The frame is the middle of a 5 kW servo motor's housing. It holds the stator, sheds its heat and joins two brackets. Datum: front end and axis; y up, x left as seen from the front.

- Length between brackets: 190 mm.
- Steel stator, 120.18 mm across, from 20 to 182 mm, entering from behind. It must hold 47.7 N m up to 150 °C.
- Two 4 mm pins key the stator at x = ±57.8, starting at 7 mm.
- Each bracket enters 6 mm with a 120.95 mm spigot, sealed by an O-ring, and has four M5 screws, a quarter turn apart: from (-34, 59.5) in front, from (36.5, 59) behind. The rear spigot's 119.5 mm nose reaches 7.6 mm in, just short of the stator, and keeps it from sliding back.
- 4 mm dowels: front (36.5, 59), rear (34, -59.5).
- M8 machine bolts pass outside at (±51.3, ±51.3), with 13 mm heads.
- Neighbouring motors at 145 mm pitch; no fan.
- 3,000 a year.

The section is constant and 190 mm long, so I extrude it in 6063-T6. A casting's draft of 1° would cost 3.3 mm of wall.

The outside is 130 mm square, which leaves 15 mm to the next motor. Its corners are cut back to 43 mm from the axis, clear of the M8 heads. The metal beside each cut carries the M5 threads, 15 mm deep.

Eight grooves above and eight below add cooling surface. They deepen from 1.2 to 6 mm as the round bore falls away, and leave at least 4.3 mm over the stator.

The seat is bored to 120 mm, 0.18 mm under the stator. At 200 °C it opens by 0.5 mm, so the stator drops in. At 150 °C the grip is nearly gone, and the pins carry the torque. The bore stops at 20 mm, where the narrower extruded bore is left as the stator's stop. Flat lands at the sides hold the pins.

Both ends have 121 mm registers, 7 mm deep. They are finished after the shrink fit, which distorts them.

The part in CadQuery (millimetres):

```python
"""Frame."""

import math
import cadquery as cq

SIDE, FLAT_W, RELIEF_R, EDGE_R = 130, 86, 8.5, 2
FRAME_Z = 18
REAR_Z = 208
FRONT_TIE_AT, REAR_TIE_AT = (-34, 59.5), (36.5, 59)  # bracket screws: in one ear of each side in front, in the other ear behind
TIE_D, TIE_TAP = 5, 15
DOWEL_D = 4
DOWEL_DEEP = 7
DOWEL_TIGHT, DOWEL_PLAY = 0.02, 0.05  # reamed holes: the dowels' are under size, the stator pins' over
REGISTER_D, REGISTER_DEEP = 121, 7  # bore for the spigot of the next casting
FRAME_L = REAR_Z - FRAME_Z
GROOVE_W, GROOVE_FIRST, GROOVE_PITCH = 4.2, 9.5, 6
GROOVE_DEEP = (1.2, 2.4, 4, 6)
FRAME_ID, LAND_X = 118.5, 54  # the bore as extruded, with a land on each side; what is left of it is the stator's stop
STATOR_PIN_R = 57.8
STACK_Z = 38
STATOR_SEAT_D = 120


def polar(r, angle):
    return r * math.cos(math.radians(angle)), r * math.sin(math.radians(angle))


def around(point, count):
    """A point repeated evenly about the axis."""
    r, angle = math.hypot(*point), math.degrees(math.atan2(point[1], point[0]))
    return [polar(r, angle + 360 * k / count) for k in range(count)]


def taper(length, angle):
    return length * math.tan(math.radians(angle))


FRONT_TIES = around(FRONT_TIE_AT, 4)
REAR_TIES = around(REAR_TIE_AT, 4)
FRONT_DOWEL, REAR_DOWEL = REAR_TIES[0], FRONT_TIES[2]
STATOR_PINS = around((STATOR_PIN_R, 0), 2)


def toward(corner, other):
    """The point where the rounding of a square corner meets the side to another corner."""
    x, y, r = corner
    t = r / math.dist(corner[:2], other[:2])
    return x + t * (other[0] - x), y + t * (other[1] - y)


def polygon(corners):
    """Corners are (x, y, radius), all of them square."""
    outline = cq.Workplane("XY").moveTo(*toward(corners[0], corners[1]))
    count = len(corners)
    for k in range(1, count + 1):
        before, corner, after = corners[k - 1], corners[k % count], corners[(k + 1) % count]
        outline = outline.lineTo(*toward(corner, before)).tangentArcPoint(toward(corner, after), relative=False)
    return outline.close()


def outline_corners():
    """The body's section: a square whose corners are relieved for the mounting screws."""
    half, flat = SIDE / 2, FLAT_W / 2
    corners, quarter = [], [(half, flat, EDGE_R), (flat, flat, RELIEF_R), (flat, half, EDGE_R)]
    for _ in range(4):
        corners += quarter
        quarter = [(-y, x, r) for x, y, r in quarter]
    return corners


def discs(places, d, depth, z=0):
    return cq.Workplane("XY", origin=(0, 0, z)).pushPoints(places).circle(d / 2).extrude(depth)


def register(face, way):
    """The bore for a spigot, from its mouth, with a 20 degree lead-in for the O-ring."""
    r = REGISTER_D / 2
    return [(r + taper(1, 20), face), (r, face + way), (r, face + way * REGISTER_DEEP)]


def frame_corners():
    """The extruded section, with eight cooling grooves above and eight below."""
    half, corners = SIDE / 2, outline_corners()
    middles = [(GROOVE_FIRST + k * GROOVE_PITCH, deep) for k, deep in enumerate(GROOVE_DEEP)]
    grooves = []
    for x, deep in middles[::-1] + [(-x, deep) for x, deep in middles]:
        right, left, floor_r = x + GROOVE_W / 2, x - GROOVE_W / 2, min(deep - 0.5, 1.5)
        grooves += [(right, half, 0.4), (right, half - deep, floor_r), (left, half - deep, floor_r), (left, half, 0.4)]
    upper = corners[:3] + grooves + corners[3:6]
    return upper + [(-x, -y, r) for x, y, r in upper]


FRAME_FRONT_BORE = register(0, 1)
FRAME_REAR_BORE = register(FRAME_L, -1) + [(STATOR_SEAT_D / 2, FRAME_L - REGISTER_DEEP - 1), (STATOR_SEAT_D / 2, STACK_Z - FRAME_Z)]


def bored(contour):
    """All that lies between a contour (r, z) and the axis."""
    section = [(0, contour[0][1]), *contour, (0, contour[-1][1])]
    return cq.Workplane("XZ").polyline(section).close().revolve(360, (0, 0, 0), (0, 1, 0))


def frame_bore():
    land_to_land = cq.Workplane("XY").rect(2 * LAND_X, SIDE).extrude(FRAME_L)
    return cq.Workplane("XY").circle(FRAME_ID / 2).extrude(FRAME_L).intersect(land_to_land)


frame = polygon(frame_corners()).extrude(FRAME_L).cut(frame_bore())
for contour in (FRAME_FRONT_BORE, FRAME_REAR_BORE):
    frame = frame.cut(bored(contour))

result = (
    frame
    .cut(discs(FRONT_TIES, TIE_D, TIE_TAP))
    .cut(discs(REAR_TIES, TIE_D, -TIE_TAP, FRAME_L))
    .cut(discs([FRONT_DOWEL], DOWEL_D - DOWEL_TIGHT, DOWEL_DEEP))
    .cut(discs([REAR_DOWEL], DOWEL_D - DOWEL_TIGHT, -DOWEL_DEEP, FRAME_L))
    .cut(discs(STATOR_PINS, DOWEL_D + DOWEL_PLAY, STACK_Z - FRAME_Z))
)
```
